A screw journal 7.94 mm across has to carry a ball bearing with a 15 mm bore, and something must fill the space between. Put zero at the thrust washer in front of the bearing. The inner ring runs from 0 to 11 mm and is 21.4 mm outside; a splined driver with a 20 mm root diameter, and 23 mm across its splines, is then clamped up from behind by riveting the screw, and may stand at most 3 mm behind the bearing. The inner ring must be gripped tight against the washer. When the actuator pulls, 4000 N comes from the driver into the ring through this part. All of it turns together. Quantity: 100,000 a year.

A plain bush a little shorter than the ring would fill the bore too, and the driver's root could then grip the ring by itself. But the driver's splines would turn right at the bearing's face, where they reach 0.8 mm past the inner ring toward the cage. This one has a collar, 20 mm across and 2 mm thick, that presses the ring against the washer and keeps the splines 2 mm off the bearing. Its other end stops 0.2 mm short of the washer, so the rivet's force has to go through the ring.

In pull the collar bears on the ring with 4000 / 137 = 29 MPa. It is no wider than the driver's root, so the driver backs it all round.

The shape is two diameters and a straight 8 mm bore, which presses well from iron powder. Sintering alone does not hold a bearing fit, so the 15 mm seat is ground to m5 afterwards. The front end is bevelled to enter the bearing.

The part in FreeCAD (millimetres):

```python
"""Bearing sleeve. Fills the bearing's bore, and clamps its inner ring against the washer."""

import FreeCAD as App
import Part
from FreeCAD import Vector

BEARING_BORE = 15
BEARING_W = 11
BEARING_SEAT = BEARING_BORE + 0.01  # m5
JOURNAL_D = 8
SLEEVE_D = 20
SLEEVE_COLLAR = 2


def outline(points):
    """A closed polygon on XZ; it is the half section (r, z) of a round piece."""
    corners = [Vector(x, 0, z) for x, z in points]
    return Part.Face(Part.makePolygon(corners + corners[:1]))


stock = 0.0

r, bore, end = BEARING_SEAT / 2 + stock, JOURNAL_D / 2, BEARING_W + SLEEVE_COLLAR
sleeve = outline([
    (bore, 0.2),
    (r - 0.6, 0.2),
    (r - 0.2, 0.6),
    (r, 0.6),
    (r, BEARING_W),
    (SLEEVE_D / 2, BEARING_W),
    (SLEEVE_D / 2, end),
    (bore, end),
]).revolve(Vector(0, 0, 0), Vector(0, 0, 1), 360)

result = sleeve
Part.show(result)
```
